- Seats and centres a 4.4 kg battery that hospital staff lower in by hand, and carries its socket.
- Datum: the top of the lower frame plate at the aircraft's middle; x aft, y right, z up, in mm.
- Battery: 180 x 130, corners R8, centred; its underside at z 8. It comes down through a 184 x 134 window in an upper plate at z 45.
- Socket: at x -78; body 14 x 36; lugs 58 long and 2 thick, tops at z 8, with M3 screws at y ±24. Its nose, which enters the battery, stands up to z 20. It may float 0.7 sideways and must never carry the battery's side load.
- Circuit board under the plate: its four M3 screws come up at x -43.5 and 67.5, y ±38, and are free to hold this part too.
- Keep clear of cable slots whose rubber edging begins at y ±69.5, within x ±17.
- Load: 640 N downward when a parachute opens.
- 100 a year.

The pack can arrive 2 mm off centre, the play in the upper window. The tray must correct that before the plug engages.

Four corner posts do it. They hold the pack with 0.5 mm of play, less than the socket's 0.7 mm float, so side loads go into the posts and not the contacts. Their top 10 mm flare outward by 3 mm, which catches a pack at the edge of the window. Below z 22 they are straight, so the pack is centred before it meets the socket's nose at z 20. They end at 32 mm, below the upper plate. Between the corners the walls are left out, which keeps the cable slots clear.

The floor is 8 mm high and lies flat on the plate. The 640 N passes down through its ribs in compression, so windows can be cut between them to save mass.

Flared posts, ribs and a stepped socket seat in one piece suit printed PA12 at 100 a year. Six heat-set inserts take the board's and the socket's screws; the board's screws hold the tray down.

The model, in CadQuery:

```python
"""Battery tray."""

import cadquery as cq

INSERT_D = 4
GLUE = 0.1
PACK_L = 180
PACK_W = 130
PACK_R = 8
TRAY_H = 8
TRAY_GUIDE = 14
TRAY_FLARE = (10, 3)
PLUG_X = -78
PLUG_SIZE = (14, 36)
PLUG_EAR_Y = 24
PLUG_FLOAT = 0.7
PLUG_EAR_T = 2
POWER_X = 12
POWER_HOLES = (111, 76)


def both(points):
    return [(x, side * y) for x, y in points for side in (-1, 1)]


def corners(length, width, x=0):
    return [(x + i * length / 2, j * width / 2) for i in (-1, 1) for j in (-1, 1)]


def grown(plan, by):
    """A rounded rectangle's length, width and radius, so much larger all round."""
    return plan[0] + 2 * by, plan[1] + 2 * by, plan[2] + by


def flared(floor, gap):
    """The pack's outline with a gap all round, straight up to the waist and flared above."""
    sections = []
    for z, flare in ((floor, 0), (waist, 0), (waist + TRAY_FLARE[0], TRAY_FLARE[1])):
        length, width, radius = grown((PACK_L, PACK_W, PACK_R), gap + flare)
        section = cq.Sketch().rect(length, width).vertices().fillet(radius).reset()
        sections.append(section.moved(cq.Location((0, 0, z))))
    return cq.Workplane("XY").placeSketch(*sections).loft(ruled=True)


def window(points, length, width, radius):
    return (
        cq.Workplane("XY")
        .pushPoints(points)
        .rect(length, width)
        .extrude(TRAY_H)
        .edges("|Z")
        .fillet(radius)
    )


POWER_POSTS = corners(*POWER_HOLES, POWER_X)
PLUG_SCREWS = both([(PLUG_X, PLUG_EAR_Y)])

waist = TRAY_H + TRAY_GUIDE
tray = flared(0, 3).cut(flared(TRAY_H, 0.5))

# only the corners stand above the floor
for length, width in ((PACK_L - 50, PACK_W + 20), (PACK_L + 20, PACK_W - 50)):
    tray = tray.cut(
        cq.Workplane("XY", origin=(0, 0, TRAY_H))
        .rect(length, width)
        .extrude(TRAY_GUIDE + TRAY_FLARE[0])
    )

# windows between the ribs that carry the pack
for x, length in ((POWER_X, POWER_HOLES[0] - 10), (POWER_X + POWER_HOLES[0] / 2 + 13, 16), (-58.5, 18)):
    tray = tray.cut(window([(x, 0)], length, POWER_HOLES[1] - 9, 4))
tray = tray.cut(window(both([(0, 53)]), PACK_L - 8, 21, 6))

# the plug's opening and the pocket for its ears
room = 2 * (PLUG_FLOAT + GLUE)
tray = tray.cut(
    cq.Workplane("XY", origin=(PLUG_X, 0, 0))
    .rect(PLUG_SIZE[0] + room, PLUG_SIZE[1] + room)
    .extrude(TRAY_H)
)
tray = tray.cut(
    cq.Workplane("XY", origin=(PLUG_X, 0, TRAY_H))
    .rect(PLUG_SIZE[0] + room, 2 * PLUG_EAR_Y + 10 + room)
    .extrude(-PLUG_EAR_T)
)

tray = tray.cut(
    cq.Workplane("XY")
    .pushPoints(POWER_POSTS + PLUG_SCREWS)
    .circle(INSERT_D / 2)
    .extrude(TRAY_H)
)

result = tray
```
